A shaft encoder sits on the motor's shaft and follows every wobble of it. Something must keep its body from turning without forcing its small bearings.

- Motor side: two M3 threads at radius 29.5 mm, at 0 and 180 degrees, in flat bosses 6.5 mm across.
- Encoder side: two M2 threads at radius 21.5 mm, at 90 and 270 degrees, in flat bosses 5 mm across.
- The encoder's height follows from this part, which should lie flat, without preload.
- Motion: 0.02 mm of run-out every turn at up to 5000 rpm, and about 0.1 mm of slow axial growth with heat. The axial force from that growth should stay below 1 N.
- Fine setting: the encoder must turn by 4 degrees each way before the M3 screws are tightened.
- Room: a 68 mm bore outside; between the bosses, keep outside a 53 mm circle.
- 20,000 a year, up to 95 °C.

A thin flat ring, held at two points and carrying the encoder at two others across them, bends easily along the shaft but resists turning in its own plane. Stamped from 0.3 mm spring-hard 301 it needs no forming and no plating.

The ring is 1.6 mm wide at 29.2 mm radius. Between feet and tabs each quarter has about 37 mm of free length. As four guided beams that makes less than 1 N/mm, so 0.1 mm of growth loads the bearings with under 0.1 N and the strip with some 12 MPa.

Across the shaft the ring is far stiffer, about 350 N/mm, as its quarters must then bend edgewise. Run-out of 0.02 mm carries the encoder 0.01 mm off centre, so every turn loads the bearings with some 3.5 N and the strip with some 50 MPa. Ball bearings of 6 mm bore, rated near 1 kN, and hard 301 both bear that for good.

The feet are 6.4 mm wide, to spread the screws' grip. Their curved slots are 3.4 mm wide and 8 degrees long between end centres, which gives the 4 degrees each way.

Two tabs, 5 mm wide, reach inward to the encoder's screws. Where feet and tabs meet the narrow ring, corners are rounded 1 mm, since that is where it flexes.

The part in CadQuery (millimetres):

```python
"""Encoder leaf. Stiff against turning and across the shaft, soft along it: two feet on the motor, and two tabs across them under the encoder."""

import math
import cadquery as cq

M2_CLEAR = 2.2
M3_CLEAR = 3.4
LEAF_T, LEAF_R, LEAF_W, LEAF_BLEND = 0.3, 29.2, 1.6, 1
FOOT_SCREW_R = 29.5
FOOT_SLOT_ARC = 8
FOOT_W = 6.4
TAB_SCREW_R = 21.5
SMALL_BOSS_D = 5


def polar(r, degrees):
    return r * math.cos(math.radians(degrees)), r * math.sin(math.radians(degrees))


def on_circle(r, angles):
    return [polar(r, a) for a in angles]


def slot_arc(middle, width):
    """A round-ended slot along the foot screws' circle, as thick as the leaf."""
    start, end = middle - FOOT_SLOT_ARC / 2, middle + FOOT_SLOT_ARC / 2
    inner, outer = FOOT_SCREW_R - width / 2, FOOT_SCREW_R + width / 2
    tip_r = math.hypot(FOOT_SCREW_R, width / 2)
    tip_angle = math.degrees(math.atan2(width / 2, FOOT_SCREW_R))
    return (
        cq.Workplane("XY")
        .moveTo(*polar(inner, start))
        .threePointArc(polar(inner, middle), polar(inner, end))
        .threePointArc(polar(tip_r, end + tip_angle), polar(outer, end))
        .threePointArc(polar(outer, middle), polar(outer, start))
        .threePointArc(polar(tip_r, start - tip_angle), polar(inner, start))
        .close()
        .extrude(LEAF_T)
    )


TAB_PLACES = on_circle(TAB_SCREW_R, (90, 270))

leaf = cq.Workplane("XY").circle(LEAF_R + LEAF_W / 2).circle(LEAF_R - LEAF_W / 2).extrude(LEAF_T)
for middle in (0, 180):
    leaf = leaf.union(slot_arc(middle, FOOT_W))

bosses = cq.Workplane("XY").pushPoints(TAB_PLACES).circle(SMALL_BOSS_D / 2).extrude(LEAF_T)
arms = (
    cq.Workplane("XY")
    .pushPoints(on_circle((LEAF_R + TAB_SCREW_R) / 2, (90, 270)))
    .rect(SMALL_BOSS_D, LEAF_R - TAB_SCREW_R)
    .extrude(LEAF_T)
)
leaf = leaf.union(bosses.union(arms))

leaf = (
    leaf.edges("|Z")
    .filter(lambda e: abs(abs(math.hypot(e.Center().x, e.Center().y) - LEAF_R) - LEAF_W / 2) < 0.001)
    .fillet(LEAF_BLEND)
)

for middle in (0, 180):  # slots for the fine setting to the rotor's poles
    leaf = leaf.cut(slot_arc(middle, M3_CLEAR))
leaf = leaf.cut(cq.Workplane("XY").pushPoints(TAB_PLACES).circle(M2_CLEAR / 2).extrude(LEAF_T))

result = leaf
```
